Inside a robot's elbow, this shaft takes the drive from a mitre pinion to a planetary reducer, at up to 3.5 Nm and about 1,800 rpm. Distances run forward from the mitre gears' common apex. The pinion has a 10 mm bore with a 3 mm keyway and lies from 11.5 to 30 mm; its set screw, at 25 mm, presses on the key. Two 6001 bearings (12 × 28 × 8 mm) sit at 44 to 52 and 74 to 82 mm. The shaft then passes a 14 mm hole at 142 to 150 mm and enters the reducer's keyed 10 mm hub, which is 28.5 mm deep and starts at 155 mm. That hub's set screw is at 159 mm, on the same side as the pinion's. Each robot has two, so 400 are made a year.

Two bearings, a pinion and a hub line up on one axis, so this is a turned part. C45 is strong enough unhardened: at the key seat about 8.2 mm of the 10 mm end is left, and 3.5 Nm gives 32 MPa of shear.

The diameters fall from the middle outward. A 15 mm collar fills the 22 mm between the bearings, and each bearing slides on from its own end against it. The seats are 12.01 mm, tight for the turning inner rings. The step down to 10 mm at 30 mm stops the pinion.

The front end runs on to 173 mm, 18 mm into the reducer's hub, and clears the 14 mm hole by 2 mm all round. Both key seats are 14 mm long and lie on one side, at 14.5 to 28.5 and 156 to 170 mm, so each set screw lands on its key. At 161.5 mm long, the shaft is turned against a tailstock.

CAD program (build123d, mm):

```python
"""Long input shaft."""

from typing import NamedTuple
from build123d import *

class Bearing(NamedTuple):
    name: str
    bore: float
    outside: float
    width: float
    grams: float
    flange: float = 0
    kind: str = "ball"


def up(z):
    return Pos(0, 0, z)


def facing(origin, z_dir, x_dir):
    return Location(Plane(origin, x_dir, z_dir))


def radial(angle, radius, z, centre=(0, 0)):
    """On a round face, with z pointing outward."""
    return Pos(*centre, z) * Rot(0, 0, angle) * facing((radius, 0, 0), (1, 0, 0), (0, 1, 0))


HERE = Location()
LEAD = 0.5  # lead-in chamfer
TIGHT = 0.01  # on the seats of turning bearing rings, k6
B6001 = Bearing("6001", 12, 28, 8, 22, kind="sealed ball")
BOX_ENDS = (-82, 57)
BEVEL_LEVELS = (11.5, 19, 30)
INPUT_BEARINGS = (44, 74)  # ahead of the elbow
KEYED_END = 10
FEATHER = (3, 1.4, 1.8)
LONG_KEY = 14
PINION_KEY = BEVEL_LEVELS[2] - 1.5 - LONG_KEY / 2
PLANETARY = (50, 47)
PLANETARY_HUB = (22, 8)
PLANETARY_SCREW = -PLANETARY[1] - PLANETARY_HUB[1] / 2
PLANETARY_KEY = PLANETARY_SCREW + 4
NEAR, FAR = 0, 1
MOUNT_OF = {4: FAR, 5: FAR, 6: NEAR}
MOUNT = (124, 80, 68)
MOUNT_WEB = 8
CUT = Mode.SUBTRACT


def outline(corners):
    """A polygon of (x, y) or (x, y, radius)."""
    if sum(a[0] * b[1] - a[1] * b[0] for a, b in zip(corners, corners[1:] + corners[:1])) < 0:
        corners = corners[::-1]
    with BuildSketch() as sketch:
        Polygon(*[c[:2] for c in corners], align=None)
        for x, y, radius in (c for c in corners if len(c) > 2):
            fillet(sketch.vertices().sort_by_distance((x, y, 0))[0], radius)
    return sketch.face()


def prism(face, start, end, at=HERE, mode=Mode.ADD, draft=0):
    """Extrudes a sketch along the z of a place; with draft it narrows toward its end."""
    with BuildPart(mode=Mode.PRIVATE) as solid:
        extrude(face, abs(end - start), dir=(0, 0, 1), taper=draft)
        if end < start:
            mirror(about=Plane.XY, mode=Mode.REPLACE)
    add(at * up(start) * solid.part, mode=mode)


def spun(profile, at=HERE, mode=Mode.ADD):
    """Revolves a profile of (radius, z) or (radius, z, fillet)."""
    with BuildPart(mode=Mode.PRIVATE) as solid:
        revolve(Plane.XZ * outline(profile), Axis.Z)
    add(at * solid.part, mode=mode)


def stepped(start, outside, inside=(), at=HERE, lead=LEAD):
    """A turned body from steps of (diameter, up to z), with its outer edges chamfered."""
    def walk(steps):
        levels = [start] + [z for _, z in steps]
        return [(d / 2, z) for (d, _), pair in zip(steps, zip(levels, levels[1:])) for z in pair]

    points = [Vector(*p) for p in walk(outside) + walk(inside or [(0, outside[-1][1])])[::-1]]
    profile = []
    for before, corner, after in zip(points[-1:] + points, points, points[1:] + points[:1]):
        a, b = before - corner, after - corner
        size = min(lead, 0.4 * a.length, 0.4 * b.length)
        profile += [corner + a.normalized() * size, corner + b.normalized() * size] if corner.X and b.cross(a).Z > 0 and size > 0.15 else [corner]
    spun([(p.X, p.Y) for p in profile], at)


def key_outline(long, key):
    with BuildSketch() as sketch:
        SlotOverall(long, key[0], rotation=90)
    return sketch.face()


def key_seat(shaft, middle, key=FEATHER):
    return radial(0, shaft / 2 - key[2], middle)


def key_slot(shaft, middle, long, key=FEATHER):
    """The seat of a feather key, on +x."""
    prism(key_outline(long, key), 0, key[0], key_seat(shaft, middle, key), CUT)


def planetary_face(axis):
    """How far ahead of the elbow a wrist reducer's face lies."""
    return (MOUNT_OF[axis] + 1) * MOUNT[2] - MOUNT_WEB - BOX_ENDS[0]


axis = 4

(rear, front), screw, seat = INPUT_BEARINGS, planetary_face(axis) + PLANETARY_SCREW, B6001.bore + TIGHT
with BuildPart() as shaft:
    stepped(BEVEL_LEVELS[0], [(KEYED_END, BEVEL_LEVELS[2]), (seat, rear + B6001.width), (B6001.bore + 3, front), (seat, front + B6001.width), (KEYED_END, screw + 14)], lead=0.3)
    for middle in (PINION_KEY, planetary_face(axis) + PLANETARY_KEY):
        key_slot(KEYED_END, middle, LONG_KEY)

result = shaft.part
```
